In a live centre the head turns with the work, while a shank stands still in the tailstock's quill. The head holds the outer parts of three bearings and, in front, the point. All z run from the quill's mouth toward the work.

- Ball bearing: 28 outside, z 5 to 13. It also keeps the head from coming off.
- Thrust bearing: 26 outside, z 14 to 23; only its front washer turns.
- Needle bearing: drawn cup, 16 outside, z 23.5 to 33.5.
- Shank: 12 mm stub, ending at z 33.
- Point: shank 10 mm by 10 long, shoulder 17 across, seated at z 44.
- Load at the tip, z 63: 500 N along and 200 N across.
- Dusty, dry; the cutter works close to the nose.

Make 500 a year.

Three bearings and the point must share one axis, so I turn all four seats in one chucking and grind those of the two radial bearings. Toughened 42CrMo4 needs no hardening afterwards that could move them.

The bores step down toward the work: 27.99 for the ball bearing, 26.1 for the thrust washer, 15.98 for the needle cup and 10 for the point. The washer's bore is loose, because that bearing carries only thrust. A circlip groove at z 5 holds the ball bearing in.

Across the load, the needle bearing takes 200 x 54 / 19.5, about 550 N, and the ball bearing 350.

Outside it is 39 mm, which leaves 4.8 mm of wall at the circlip groove. From z 30.5 it tapers to a 24 mm collar, to give the cutter room. The point's bore runs right through, so a worn point can be driven out from behind once the head is off its shank.

CAD program (CadQuery, mm):

```python
"""Centre head."""

import cadquery as cq

TIGHT = 0.02
RING_FIT = 0.01
CIRCLIP_PLAY = 0.1
CENTRE_BEARING, CENTRE_BEARING_Z = (12, 28, 8, 17.1), 5  # sealed 6001: bore, outside, width, inner ring
CENTRE_THRUST, CENTRE_THRUST_Z = (13, 26, 9), 14  # thrust bearing 51101: bore of its turning washer, outside, height
CENTRE_NEEDLE, CENTRE_NEEDLE_Z = (12, 16, 10), 23.5  # HK1210
CENTRE_D, CENTRE_BACK, CENTRE_CONE, COLLAR_D, COLLAR_Z, NOSE_Z = 39, 1.5, 30.5, 24, 37, 44
POINT_SHANK = 10
CIRCLIPS = {12: (11.5, 1, 1.8), 40: (37.5, 1.75, 4.4), 28: (29.4, 1.2, 2.9), 68: (71, 2.5, 5)}


def steps(z, *rows, bore=False, c=0.5, sharp=None):
    """Half outline (r, z) of a stepped shaft or bore from z on; rows are (diameter, end). Outer corners are chamfered by c, but for one diameter."""
    way, points = (-1 if bore else 1), []
    for k, (d, end) in enumerate(rows):
        before, after = (rows[j][0] if 0 <= j < len(rows) else d - 9 * way for j in (k - 1, k + 1))
        points += [(d / 2 - way * c, z), (d / 2, z + c)] if way * (d - before) > 2 * c and d != sharp else [(d / 2, z)]
        points += [(d / 2, end - c), (d / 2 - way * c, end)] if way * (d - after) > 2 * c and d != sharp else [(d / 2, end)]
        z = end
    return points


def section(outside, inside):
    """The outline to revolve about z, between an outside and a bore."""
    return cq.Workplane("XZ").polyline(outside + inside[::-1]).close()


def band(inner, outer, z0, z1):
    return section([(outer / 2, z0), (outer / 2, z1)], [(inner / 2, z0), (inner / 2, z1)])


def circlip_groove(seat, z, way):
    """The groove for a circlip whose loaded face lies at z, and which lies toward way of it."""
    d, t, _ = CIRCLIPS[seat]
    return band(*sorted((d, seat + (1 if seat > d else -1))), z, z + way * (t + CIRCLIP_PLAY))


HEAD_FLOOR = CENTRE_NEEDLE_Z + CENTRE_NEEDLE[2]
THRUST_END = CENTRE_THRUST_Z + CENTRE_THRUST[2]
HEAD_OUTSIDE = [(CENTRE_D / 2 - 1, CENTRE_BACK), (CENTRE_D / 2, CENTRE_BACK + 1), (CENTRE_D / 2, CENTRE_CONE), (COLLAR_D / 2, COLLAR_Z), (COLLAR_D / 2, NOSE_Z - 1), (COLLAR_D / 2 - 1, NOSE_Z)]
HEAD_BORES = [(CENTRE_BEARING[1] - RING_FIT, THRUST_END - 4), (CENTRE_THRUST[1] + 0.1, THRUST_END), (CENTRE_NEEDLE[1] - TIGHT, HEAD_FLOOR)]
HEAD_INSIDE = steps(CENTRE_BACK, *HEAD_BORES, (POINT_SHANK, NOSE_Z), bore=True, c=0.3)

head = section(HEAD_OUTSIDE, HEAD_INSIDE).revolve(360, (0, 0, 0), (0, 1, 0))
groove = circlip_groove(CENTRE_BEARING[1], CENTRE_BEARING_Z, -1).revolve(360, (0, 0, 0), (0, 1, 0))

result = head.cut(groove)
```
